This plate is the floor of a welded sheet-metal well, 68 × 312 mm inside, whose walls rise more than 180 mm above it. Datum: centre of the underside, x across, y along, in mm.

- An injector of about 8 kg is lowered onto it. Its flat foot is 64 × 258. A nose, 12 × 238, passes through and must end 5 below the underside, which is 12.5 below the foot. M4 threads in the foot, at x ±18, y ±35 and ±105, take screws from below.
- An FKM O-ring, 182 × 3, parts hot spent gas below from room air above.
- A 1.5 kg gas shield hangs underneath on four shoulder screws with M4 × 4 threads, at x ±20, y ±134. Its sheet runs 0.6 under the plate.

The injector keeps the plate near 70 °C. We need 100 a year.

The plate is welded to sheet walls and meets spent gas, so it is 304, laser cut from 8 mm. No short, stiff cutter reaches the floor of a well this deep, so the seat and O-ring groove are milled in the loose plate. Milling takes 0.5 mm off, and the 7.5 mm left puts the nose 5 mm below.

The slot is 13 × 239 mm, 0.5 mm clear all round, with a 2 mm chamfer to lead the nose in. The groove is 4 mm wide and 2.3 mm deep, which squeezes the 3 mm cord by 23%. It runs outside the nose and the eight injector screws, so those holes need no seals of their own. They are countersunk, because the shield leaves only 0.6 mm below.

The shield's four threads lie outside the ring, where a through hole would leak. They are tapped 5.2 mm deep in blind holes of 6.7 mm, with 0.8 mm of steel left above them.

CAD program (build123d, mm):

```python
"""Base plate."""

from math import radians, tan
from build123d import *

SHEET = 2
M4 = 4
M4_CORE = 3.3
M4_CLEAR = 4.5
M4_SINK = 9
CORE_SPARE = 1.5
HALF_L = 158
WELL = 34
VENT_END = HALF_L - SHEET
SKIM = 0.5
BASE_T = 8
SEAT = (66, 292, 16)
NOSE_PLAY, NOSE_SLOT_R, NOSE_LEAD = 0.5, 1, 2
RING_LINE = (52, 250, 12)
GROOVE_W = 4
GROOVE_DEPTH = 2.3
BLOCK_L = 230
NOSE_W = 12
CAP_NOSE = 4
NOSE_SLOT = (NOSE_W + 2 * NOSE_PLAY, BLOCK_L + 2 * (CAP_NOSE + NOSE_PLAY))
BLOCK_SCREWS = [(x, y) for x in (-18, 18) for y in (-105, -35, 35, 105)]
RISER_Y = 134
SHOULDER_TAP = 5.2
SHIELD_SCREW_X = 20
SHIELD_SCREWS = [(s * SHIELD_SCREW_X, y) for y in (-RISER_Y, RISER_Y) for s in (-1, 1)]
DOWN = (Align.CENTER, Align.CENTER, Align.MAX)


def drilled(d, depth, point=140):
    """The room of a blind hole, down from z = 0."""
    with BuildPart() as hole:
        with BuildSketch(Plane.XZ):
            Polygon((0, 0), (0, -depth - d / 2 / tan(radians(point / 2))), (d / 2, -depth), (d / 2, 0), align=None)
        revolve(axis=Axis.Z)
    return hole.part


def tapped(d, core, depth, point=140):
    """The room of a blind thread, down from z = 0."""
    with BuildPart() as hole:
        add(drilled(core, depth + CORE_SPARE, point))
        Cylinder(d / 2, depth, align=DOWN)
    return hole.part


def ring_outline(out):
    """Width, length and corner radius, so far outside the O-ring's middle line."""
    width, length, radius = RING_LINE
    return width + 2 * out, length + 2 * out, radius + out


def ring_band(width):
    with BuildSketch() as band:
        RectangleRounded(*ring_outline(width / 2))
        RectangleRounded(*ring_outline(-width / 2), mode=Mode.SUBTRACT)
    return band.sketch


seat = Plane.XY.offset(BASE_T - SKIM)
with BuildPart() as plate:
    with BuildSketch():
        Rectangle(2 * WELL, 2 * VENT_END)
        RectangleRounded(*NOSE_SLOT, NOSE_SLOT_R, mode=Mode.SUBTRACT)
    extrude(amount=BASE_T)
    chamfer(plate.faces().sort_by(Axis.Z)[-1].inner_wires()[0].edges(), NOSE_LEAD + SKIM)  # leads the nose in
    with BuildSketch(seat):
        RectangleRounded(*SEAT)
    extrude(amount=SKIM, mode=Mode.SUBTRACT)
    with BuildSketch(seat):
        add(ring_band(GROOVE_W))
    extrude(amount=-GROOVE_DEPTH, mode=Mode.SUBTRACT)
    with Locations(Rot(X=180)), Locations(*BLOCK_SCREWS):
        CounterSinkHole(M4_CLEAR / 2, M4_SINK / 2, counter_sink_angle=90)
    with Locations(Rot(X=180)), Locations(*SHIELD_SCREWS):
        add(tapped(M4, M4_CORE, SHOULDER_TAP, 180), mode=Mode.SUBTRACT)  # blind, since they lie outside the O-ring

result = plate.part
```
